Something has to keep a spinning nut on a connector ferrule for good, and it must be hidden between the two. On a common axis, the ferrule's journal is 5.65 mm across with a groove 4.8 mm across and 0.7 wide; its front edge is chamfered down to 5.05. The nut's bore is 5.7 mm, with a groove 6.1 mm across and 0.8 wide, and a lead-in that opens to 6.7 at the back.

The part goes onto the ferrule first, over the tip. The nut is then pushed over it by hand and must lock. After that it carries up to 240 N along the axis whenever the nut is tightened, and the nut must still turn by hand. One of the two in each product sits in ultra-high vacuum, so it may not trap gas or carry any coating, and it is baked at 250 °C. Yearly need: 1,000.

A part that must spread over 5.65 mm, close through 5.7 and then spring out is an open ring. I bend it from flat 301 spring wire, which needs no press tool and no plating.

The wire is 0.4 thick and 0.6 wide. Free, the ring is 6.1 outside and 5.3 inside, so it fills the nut's groove and still reaches 0.175 mm into the ferrule's. Over 320° that is 2.7 mm² of contact, or 90 MPa under 240 N. The width leaves 0.1 mm of play in one groove and 0.2 in the other.

Closed to 5.7 outside, it is 4.9 inside and just clears the 4.8 groove floor. The average bending strain is then about 0.5%, so the wire must be of hard spring temper; the peak is higher, and first samples should show that the ring springs back fully. The 40° gap is 2 mm wide, closes to about 0.7, and vents the groove.

CAD program (CadQuery, mm):

```python
"""Retaining clip."""

import cadquery as cq

NUT_GROOVE_D = 6.1
CLIP_T, CLIP_W, CLIP_ARC = 0.4, 0.6, 320  # flat spring wire
CLIP_R = (NUT_GROOVE_D - CLIP_T) / 2

clip = (
    cq.Workplane("XZ")
    .center(CLIP_R, 0)
    .rect(CLIP_T, CLIP_W)
    .revolve(CLIP_ARC, (-CLIP_R, 0, 0), (-CLIP_R, 1, 0))
)

result = clip
```
